Requirements for the first gear in a two-stage planetary drive, fixed to the motor's shaft:

- Shaft: 3.175 mm, with a flat 1.2 mm from its centre. It turns at up to 6,000 rpm and gives 80 mN m in use, 250 mN m at stall.
- Planets: three, 19 teeth, module 0.6, 20° pressure angle, profile shift -0.4, 6 mm wide, on a 9 mm orbit radius.
- Datum: the planets' rear face, forwards. A washer with a 9 mm hole lies from -0.7 to -0.2 mm, and the gear must pass through it when the motor is fitted. The next carrier's face is at 6.2 mm. The shaft's flat runs from -0.4 mm to the shaft's end at 5.6 mm.
- The gear must not creep along the shaft or turn on it.
- Grease for life, in a closed case.

We build 20,000 drives a year, with one of these in each.

The orbit sets the tooth count: 9 = 0.6 x (19 + z) / 2, so z = 11. So few teeth would be undercut at their roots. A profile shift of +0.4 avoids that, balances the planets' -0.4, and keeps the centre distance.

- **Size.** The shift also raises the root circle to 5.58 mm, which leaves 1.2 mm of wall round the bore. The tips reach 8.28 mm and still pass the 9 mm washer.
- **Width.** The teeth run the full 6 mm, with no hub. Set 0.4 mm to the rear of the planets, the gear meshes over 5.6 mm and clears the carrier by 0.6 mm.
- **Hold.** The bore is 3.15 mm, 0.025 mm tight on the shaft, so a press fit stops creep. Its flat takes the torque.
- **Making.** C45 steel, turned and drilled from bar, the bore broached and the teeth hobbed. At stall each planet sees only 0.25 / 0.0033 / 3 = 25 N.

The part in CadQuery (millimetres):

```python
"""Pinion. z points forwards from the gear's own rear face, which lies 0.4 mm to the rear of the planets' rear face."""

from math import acos, cos, degrees, pi, radians, sin, sqrt, tan
import cadquery as cq

SHAFT_D = 3.175
SHAFT_FLAT = 1.2
MODULE = 0.6
SUN = 11
SHIFT = 0.4
BACKLASH = 0.05
PLANET_W = 6
PINION_BORE = SHAFT_D - 0.025


def polar(r, angle):
    return r * cos(radians(angle)), r * sin(radians(angle))


def gear(teeth, shift, root, tip, thinner, width):
    """A 20 degree involute wheel with a tooth on +x; root and tip in modules from the pitch circle."""
    pitch, angle = MODULE * teeth / 2, radians(20)
    base, root, tip = pitch * cos(angle), pitch - root * MODULE, pitch + tip * MODULE
    foot = max(base, root)

    def flank(r, side):
        pressure = acos(base / r)
        return polar(r, side * degrees((pi / 2 + 2 * shift * tan(angle) - thinner / MODULE) / teeth + tan(angle) - angle - tan(pressure) + pressure))

    left, right = ([flank(foot + (tip - foot) * (k / 5) ** 1.5, side) for k in range(6)] for side in (1, -1))
    tooth = (
        cq.Workplane("XY")
        .moveTo(right[0][0] * 0.8, right[0][1] * 0.8)
        .lineTo(*right[0])
        .spline(right[1:], includeCurrent=True)
        .threePointArc((tip, 0), left[-1])
        .spline(left[-2::-1], includeCurrent=True)
        .lineTo(left[0][0] * 0.8, left[0][1] * 0.8)
        .close()
        .extrude(width)
    )
    wheel = cq.Workplane("XY").circle(root).extrude(width)
    for k in range(teeth):
        wheel = wheel.union(tooth.rotate((0, 0, 0), (0, 0, 1), 360 * k / teeth))
    return wheel


def sun_gear(width):
    return gear(SUN, SHIFT, 1.25 - SHIFT, 1 + SHIFT, BACKLASH, width)


def flatted(d, flat, length):
    y = sqrt((d / 2) ** 2 - flat**2)
    return (
        cq.Workplane("XY")
        .moveTo(flat, -y)
        .threePointArc((-d / 2, 0), (flat, y))
        .close()
        .extrude(length)
    )


pinion = sun_gear(PLANET_W).cut(flatted(PINION_BORE, SHAFT_FLAT, PLANET_W))

result = pinion
```
